- Crosses the top frame of a vacuum oven's cabinet and hangs from its two upper side rails. Datum: cabinet's middle, y = 0; rails' underside, z = 0.
- Rails: 50 mm square tube with 5 mm corner radii, from y = 483 to 533 on each side. The cabinet's skin lies directly outside them.
- Worst load: two bearers rest on it at y = ±240, undersides at z = 0. They bring 0.64 of a 450 kg chamber, so 1.4 kN each.
- In its other position it carries two door-rail bars at y = ±315, 0.65 kN each.
- A light deck bearer at y = 0 and light cable bars at y = 55 and −468 also touch it.
- Hose clips and a cable cleat hang below it on M5 screws at y = −460, −390, 150 and 260. Only the outside can be reached.
- Dry indoor air.
- 50 a year, two per oven.

This is a beam between two rails, loaded from above and hung with hoses below. I saw it from 50 × 50 × 3 box tube in S235, which welds straight to the rails and is coated with the cabinet.

It is 1,056 long. Each end stops at y = 528, where the flat of the rail's underside ends, and that leaves 5 to the skin for the weld.

The bearers bend it with 1.4 kN × (508 − 240) mm = 375 N m. At a drilled section the tube has about 7,000 mm³ of section modulus, so the stress is 54 MPa against a yield of 235.

Four 7 mm holes in the lower wall take M5 blind rivet nuts. A 3 mm wall is thin for an M5 thread, and nobody can hold a nut inside the tube. Both hangers are drilled alike, so that either fits either position.

The model, in OpenSCAD:

```openscad
// Hanger. Its x runs along the cabinet's y, from the end at y = -528; its z = 0 is the tube's axis, 25 below the rails' underside.

$fn = 96;

eps = 0.01;

RIVET_NUT_D = 7;
CAB_W = 1070;
SKIN = 2;
WALL_Y = CAB_W / 2;
TUBE = 50;
TUBE_WALL = 3;
TUBE_R = 5;
FRAME_Y = WALL_Y - SKIN - TUBE / 2;
CLEAT_SCREWS = [-55, 55];
CLEAT_Y = 205;
MANIFOLDS = [[-375, 250], [-445, 250]];  // supply, return
HOSE_TAB = 15;
HANGER_CLIPS = [for (m = MANIFOLDS) m[0]];  // the door's hoses

HANGER_HALF = FRAME_Y + TUBE / 2 - TUBE_R;
HANGER_HOLES = [
    for (y = HANGER_CLIPS) [HANGER_HALF + y - HOSE_TAB, 0, -TUBE / 2],
    for (y = CLEAT_SCREWS) [HANGER_HALF + CLEAT_Y + y, 0, -TUBE / 2]
];

module drill(d, starts, depth) {
    for (start = starts)
        translate(start - [0, 0, eps])
            cylinder(d = d, h = depth + 2 * eps);
}

// A rectangle with round corners.
module rounded(length, width, radius) {
    offset(r = radius)
        square([length - 2 * radius, width - 2 * radius], center = true);
}

module box_tube(length) {
    rotate([90, 0, 90])
        linear_extrude(length)
            difference() {
                rounded(TUBE, TUBE, TUBE_R);
                rounded(TUBE - 2 * TUBE_WALL, TUBE - 2 * TUBE_WALL, TUBE_R - TUBE_WALL);
            }
}

difference() {
    box_tube(2 * HANGER_HALF);
    drill(RIVET_NUT_D, HANGER_HOLES, TUBE_WALL);
}
```
